- Lies on the back of a 15 mm plywood wall and spreads the pull of the bolts that hold a treble assembly to it.
- Datum: the middle of the wall.
- Six M6 bolts at x ±79, z 0 and ±135, each tightened to about 3 kN through a tube 16 mm outside and 7 mm inside.
- Two sound barrels pass at z ±82, through 104 mm holes in the wall.
- Round each hole the wall has a recess 131 mm wide and 3.4 deep, with a foam ring 5 mm thick. The plate must press it flush.
- Connectors on the wall begin at x ±160; the space is 319 mm high.
- Warm, damp air. 200 a year.

Straight on the wood, each tube would press with 3,000 / 163 mm² = 18.4 MPa and sink in. Through 4 mm of aluminium the load spreads to a circle of about 24 mm, or 7 MPa, which birch plywood bears.

The same plate covers both recesses and squeezes the foam rings from 5 to 3.4 mm, so no separate clamp rings are needed. It is 188 × 304 mm, which leaves nearly 12 mm of metal beside the bolt holes and 18 mm beyond the barrel holes. The holes are 104 mm, like those in the wall, and cover 13 mm of each foam ring's width. Bolt holes are 6.6 mm.

It is flat and has no threads, so one laser cut makes it, corners of 10 mm radius included. Bare 6061 withstands the damp air.

The model, in CadQuery:

```python
"""Backing plate. Spreads the load of the carrier bolts over the plywood, and presses the throat seals.

Drawn flat: y here is the brief's z, and the face that lies on the wall is z = 0.
"""

import cadquery as cq

SIDES = (-1, 1)
CARRIER_BOLTS = [(79, z) for z in (-135, 0, 135)]
HF_Z = 82
HF_PLATE = (188, 304, 8)
HF_HOLE = 104
BACKING = 4
CLEAR = {3: 3.4, 4: 4.5, 5: 5.5, 6: 6.6, 8: 9}

plate = (
    cq.Workplane("XY")
    .rect(*HF_PLATE[:2])
    .extrude(BACKING)
    .edges("|Z")
    .fillet(10)
)
plate = (
    plate.faces(">Z")
    .workplane(origin=(0, 0, BACKING))
    .pushPoints([(0, s * HF_Z) for s in SIDES])
    .hole(HF_HOLE)
)
plate = (
    plate.faces(">Z")
    .workplane(origin=(0, 0, BACKING))
    .pushPoints([(s * x, z) for s in SIDES for x, z in CARRIER_BOLTS])
    .hole(CLEAR[6])
)

result = plate
```
